A thumb-style wheel on a foot pedal, turned with the toe of a boot to set a boat motor's speed.

Datum: the wheel's axis and the middle of its window; plus is toward the outer bearing.

- Potentiometer: 6 mm D shaft, flat 1.5 mm from centre, ending at +4. Its threaded neck ends at -9. It turns 300° and must not take the end stops' force.
- Outer bearing: open saddle, 6.2 mm wide, from +14 to +17 at the height of the axis. A wave washer (6.4 x 11 mm) goes against it and holds the setting.
- End stop: a fixed wedge under the axis, +7.6 to +11, at least 5.9 mm from the axis. Its flanks lie 45° to either side of straight down, each set in 1.4 mm from the line through the axis, toward the wedge's middle.
- Window: 16.2 mm wide, 48 mm long, in a surface 11.5 mm above the axis. The floor is 25.5 mm below.

Toe force up to 30 N. Mud, sun, spray; 30,000 a year.

The rim is 46 mm across and 14 mm wide, which fills the window with about 1 mm of play on each side and stands 11.5 mm proud for a boot. Twenty-six ribs, 1.4 mm deep, give grip.

A D-shaped bore takes the potentiometer's shaft, with 0.2 mm of play all round, flat included. Toward the outer bearing an 11 mm hub presses on the wave washer, and a 6 mm stub runs in the saddle. On the potentiometer's side the hub runs in a second saddle, so the toe's load does not hang on the potentiometer.

A 3 mm fin on the hub meets the wedge. Its sides lie flat on the two flanks, which gives 270° of travel and ends short of the potentiometer's own stops. A toe's 30 N at 23 mm radius is 0.7 N·m, about 100 N at the fin. That is 3 MPa of shear over its root, but bending counts for more: with a lever of 1.7 mm, and only the 5 mm of root nearest the wedge carrying it, about 25 MPa. ASA yields at some 45 MPa.

The sloping flank also lifts the fin, with about 70 N. The open saddle can't hold the stub down, so by itself it would leave that lift to the potentiometer's shaft. The designer of the cover with the window is asked for a tongue on its underside, 5.5 mm wide and from +14.5 to +17, that reaches down into the saddle to 3.1 mm above the axis. That alone would still leave the shaft a quarter to a half of the stop's force, so the wheel also has a bearing of its own on the potentiometer's side. Its 11 mm hub runs on to -10.5, hollowed to 7.6 mm from -8.5 on to clear the threaded neck. The designer of the pedal's base is asked for a second open saddle there, 11.2 mm wide and from -10.5 to -7.5, and the cover's designer for a second tongue, 10 mm wide and from -10.5 to -8.5, that reaches down to 5.6 mm above the axis. Both saddles must hold their width up to the height of the axis, and flare only above it. The wheel can then shift by about 0.1 mm each way, and the bore's 0.2 mm of play keeps it off the shaft. The two saddles and their tongues take the stop's 100 N, about 25 N on the potentiometer's side and 75 N on the other, and the shaft is only turned, with about 4.5° of slack either way. Until the base and the cover have these, the potentiometer's need is still missed: its shaft takes the lift, part of the stop's sideways push and part of the toe's load.

It is moulded in ASA and parted at the middle of the rim, which tapers to both faces. Deep pockets leave a 2.6 mm web, and the stub is cored, so no section is thick enough to sink badly.

CAD program (FreeCAD, mm):

```python
"""Speed wheel. Z is its axis, with 0 at the middle of the window and plus toward the outer bearing.

WHEEL_AT, CRADLE_X and WHEEL_STOP_X are places in the pedal; less WHEEL_AT[0], the last two are heights on Z.
"""

from math import cos, radians, sin, tan

import FreeCAD as App
import Part
from FreeCAD import Vector

WHEEL_AT = (118, 50, 33.5)
WHEEL_R = 23
WHEEL_W = 14
WHEEL_RIBS = 26
CRADLE_X = 132
WHEEL_FIN, WHEEL_STOP_X = (3, 8.5), 127.3  # a fin on the hub meets the fixed wedge, short of the potentiometer's own ends
HUB_END = -10.5  # the hub runs in a second saddle on the potentiometer's side
NECK_ROOM = (7.6, -8.5)  # diameter and floor of the hollow that clears the potentiometer's threaded neck
BORE_PLAY = 0.2  # all round the shaft, so that the saddles take the end stop's force

ORIGIN, Z_AXIS = Vector(0, 0, 0), Vector(0, 0, 1)
FIN_ANGLE = 225


def polar(r, angle):
    return r * cos(radians(angle)), r * sin(radians(angle))


def outline(points):
    """A closed wire of straight edges."""
    return Part.Wire([Part.makeLine(a, b) for a, b in zip(points, points[1:] + points[:1])])


def rod(d, z0, z1, draft):
    """A round of diameter d at z0 that narrows toward z1."""
    end = d / 2 - abs(z1 - z0) * tan(radians(draft))
    return Part.makeCone(d / 2, end, abs(z1 - z0), Vector(0, 0, z0), Vector(0, 0, z1 - z0))


half = WHEEL_W / 2
shoulder, tip = CRADLE_X - 0.5 - WHEEL_AT[0], CRADLE_X + 4 - WHEEL_AT[0]
ribs = [polar(WHEEL_R - drop, (k + step) * 360 / WHEEL_RIBS) for k in range(WHEEL_RIBS) for step, drop in ((-0.22, 0), (0.22, 0), (0.38, 1.4), (0.62, 1.4))]
sections = [
    outline([Vector(x * f, y * f, z) for x, y in ribs])
    for z, f in ((-half, 0.95), (2 - half, 0.995), (0, 1), (half - 2, 0.995), (half, 0.95))
]
wheel = Part.makeLoft(sections, True, True)
for way in (-1, 1):
    floor, up = Vector(0, 0, way * 1.3), Vector(0, 0, way)
    hollow = Part.makeCone(WHEEL_R - 4.3, WHEEL_R - 4.1, half - 1.3, floor, up)
    hollow = hollow.cut(Part.makeCone(5.7, 5.5, half - 1.3, floor, up))
    # the seam lies under the fin, which keeps the hub's side in one face
    wheel = wheel.cut(hollow.rotated(ORIGIN, Z_AXIS, FIN_ANGLE))

wheel = wheel.fuse(rod(11, half, shoulder, draft=1)).fuse(rod(6, shoulder, tip, draft=0.6))
wheel = wheel.fuse(rod(11, -half, HUB_END, draft=0.6))

fin_h = WHEEL_STOP_X + 1 - WHEEL_AT[0]
fin_in = fin_h * tan(radians(0.7))
fin_y = WHEEL_FIN[0] / 2
# a wedge narrows along Y, so it is stood up afterwards
fin = Part.makeWedge(
    4.5, 0, -fin_y, -fin_y + fin_in, 4.5 + fin_in,
    WHEEL_FIN[1], fin_h, fin_y, fin_y - fin_in, WHEEL_FIN[1] - fin_in,
)
fin = fin.rotated(ORIGIN, Vector(1, 0, 0), 90).rotated(ORIGIN, Z_AXIS, FIN_ANGLE).translated(Vector(0, 0, 1))
wheel = wheel.fuse(fin)

# for a 6 mm D shaft
flat = 1.5 + BORE_PLAY + (4 - HUB_END) * tan(radians(0.55))
d_side = outline([Vector(x, -4, z) for x, z in ((-4, 4), (1.5 + BORE_PLAY, 4), (flat, HUB_END), (-4, HUB_END))])
bore = rod(6 + 2 * BORE_PLAY, 4, HUB_END, draft=-0.55).common(Part.Face(d_side).extrude(Vector(0, 8, 0)))
wheel = wheel.cut(rod(*NECK_ROOM, HUB_END, draft=-0.55)).cut(bore).cut(rod(2.4, tip, 7.5, draft=1))

result = wheel
Part.show(result)
```
